This is one side of a square box that holds winches and hangs inside a frame. People must be able to see the winches through it. Measure from the floor plate's underside, at the middle of one edge.

- The floor plate is 270 mm square and 5 mm thick. Your part stands against its edge.
- Two inside angle brackets sit at x = -38 and 58 mm. Each takes three M4 screws: one on its centreline 16 mm up, and two at 8 mm either side, 27 mm up.
- The frame's opening is 282 mm square. Its rails have an M5 slot 117 mm up, and their tops are at 127 mm. Leave about 2 mm a side for scatter in sheet and saw cuts.

The loaded box weighs 2.7 kg and hangs from all four sides. While it is being fitted, one screw may carry it all. Build 20 a year, preferably all alike.

Between the 270 mm plate and the 282 mm opening there are 6 mm a side. Clear acrylic of 4 mm leaves the 2 mm asked for, and a laser cuts outline and holes in one go.

The wall is 274 × 127 mm, one thickness longer than the plate and shifted to one side. Each wall then laps the end of the next, so all four are the same piece. Its top edge is flush with the rails.

The six bracket holes are 4.5 mm. Two 5.5 mm holes at 117 mm up take the hanging screws, and I put them 90 mm either side of the middle, well apart, so that the box hangs steadily. Above each hole 7.25 mm of sheet is left. If one screw carries all 26 N, the shear there is 26 / (2 × 7.25 × 4), or about 0.5 MPa, which is little even for acrylic.

The part in build123d (millimetres):

```python
"""Wall. Each wall laps the end of the one after it; y is up from the plate's underside."""

from build123d import *

PROFILE = 20
PLATE, PLATE_T, WALL_T, WALL_H = 270, 5, 4, 127
HANGER_X = 90  # two screws hang each wall on its rail
BRACKET_AT = (-38, 58)
BRACKET_HOLES = ((0, 11), (-8, 22), (8, 22))  # along the bend, and from the outer corner
CLEAR_M4 = 4.5
CLEAR_M5 = 5.5
WALL_HOLES = [(at + x, PLATE_T + y) for at in BRACKET_AT for x, y in BRACKET_HOLES]
HANGER_HOLES = [(x, WALL_H - PROFILE / 2) for x in (-HANGER_X, HANGER_X)]

with BuildPart() as part:
    with BuildSketch():
        with Locations((WALL_T / 2, WALL_H / 2)):
            Rectangle(PLATE + WALL_T, WALL_H)
        with Locations(*WALL_HOLES):
            Circle(CLEAR_M4 / 2, mode=Mode.SUBTRACT)
        with Locations(*HANGER_HOLES):
            Circle(CLEAR_M5 / 2, mode=Mode.SUBTRACT)
    extrude(amount=WALL_T)

result = part.part
```
